An ultrasonic sensor has to look straight down behind the robot, to see the edge of a solar module before the tracks reach it. We need what holds it to the rear wall.

Take the datum on the wall's face, midway between two M4 threads that are 52 mm apart. The sensor is 46 × 46 × 20 mm and weighs 35 g. Its flat top must lie 10.5 mm below the datum, with its near side 6 mm from the wall. It has four M3 threads in that top, 15 mm either side of the middle, and 10 and 46 mm from the wall.

A cable gland 17 mm across sticks out of the wall, 36 mm to one side and 23 mm below the datum. The supply hose can snag the outer end with 50 N, up or down. It works outdoors and wet. 200 a year.

A bent angle does this job: a shelf over the sensor and a back on the wall. The back rises from the shelf, because the gland sits underneath. The lowest point of the bracket is 10.5 mm below the datum, and the gland begins at 14.7.

I laser-cut it from 1.5 mm 5052 and make one bend with an inside radius of 1.5 mm. It is tumbled and powder-coated. At 64 mm wide, it puts the wall screws outside the sensor's own, so both can be reached from above and behind.

The snag is worst across the two wall holes: 50 × 52 / (54.4 × 1.5² / 6) = 127 MPa, against a yield of about 190. The shelf is 53 mm long and covers the sensor by 1 mm. Its outer corners have a 10 mm radius, since hands and hose meet them. The 4.8 mm wall holes leave play to set the bracket level.

The model, in build123d:

```python
"""Sensor bracket. The wall's face is y = 0, and y points away from it; z = 0 is the shelf's top, 9 mm below the brief's datum."""

import math
from build123d import *

SIDES = (-1, 1)
SHEET = 1.5
CLEAR = {3: 3.4, 4: 4.5, 5: 5.5, 6: 6.6, 8: 9}  # clearance holes, ISO 273
BRACKET_W, BRACKET_L, BRACKET_EDGE, BRACKET_R = 64, 53, 7, 10
BRACKET_HOLE_X = 26
BRACKET_HOLE_Z = 9
SENSOR_SCREWS = [(s * 15, y) for s in SIDES for y in (10, 46)]
HIGH = (Align.CENTER, Align.CENTER, Align.MAX)


def polar(r, degrees, centre=(0, 0)):
    return centre[0] + r * math.cos(math.radians(degrees)), centre[1] + r * math.sin(math.radians(degrees))


def rounded(corners):
    """A face through corners (x, y) or (x, y, radius)."""
    with BuildSketch(mode=Mode.PRIVATE) as face:
        area = sum(a[0] * b[1] - a[1] * b[0] for a, b in zip(corners, corners[1:] + corners[:1]))
        Polygon(*[c[:2] for c in (corners if area > 0 else corners[::-1])], align=None)
        for x, y, r in (c for c in corners if len(c) == 3 and c[2]):
            fillet(face.vertices().sort_by_distance((x, y, 0))[0], r)
    return face.sketch


def folded(line, t, inside=None):
    """The section of a sheet that lies to the left of a line, bent at its corners."""
    r = inside or t
    ways = [math.atan2(b[1] - a[1], b[0] - a[0]) for a, b in zip(line, line[1:])]
    near, far = [], []
    for (x, y), before, after in zip(line, ways[:1] + ways, ways + ways[-1:]):
        turn = math.remainder(after - before, math.tau)
        radii = (0, 0) if abs(turn) < 1e-9 else (r + t, r) if turn > 0 else (r, r + t)
        near.append((x, y, radii[0]))
        far.append((*polar(t / math.cos(turn / 2), math.degrees(before + turn / 2) + 90, (x, y)), radii[1]))
    return rounded(near + far[::-1])


def holes(points, d, plane=Plane.XY, depth=None):
    """Holes at points of a plane: right through, or so deep under it."""
    with Locations([Location(plane) * Pos(*p) for p in points]):
        if depth:
            Cylinder(d / 2, depth, align=HIGH, mode=Mode.SUBTRACT)
        else:
            Hole(d / 2)


def wall_at(y):
    """An upright plane at y, with x and z as its coordinates; its holes go from there toward +y."""
    return Plane.XZ.offset(-y)


screw_z = BRACKET_HOLE_Z

rises = screw_z > 0
line = [(0, screw_z + BRACKET_EDGE), (0, -SHEET), (BRACKET_L, -SHEET)] if rises else [(BRACKET_L, 0), (0, 0), (0, screw_z - BRACKET_EDGE)]
with BuildPart() as bracket:
    extrude(Plane.YZ * folded(line, SHEET), amount=BRACKET_W / 2, both=True)
    fillet(bracket.edges().filter_by(Axis.Z).group_by(Axis.Y)[-1], BRACKET_R)
    fillet(bracket.edges().filter_by(Axis.Y).group_by(Axis.Z)[-1 if rises else 0], 3)
    holes(SENSOR_SCREWS, CLEAR[3])
    holes([(s * BRACKET_HOLE_X, screw_z) for s in SIDES], CLEAR[4] + 0.3, wall_at(0), SHEET)

result = bracket.part
```
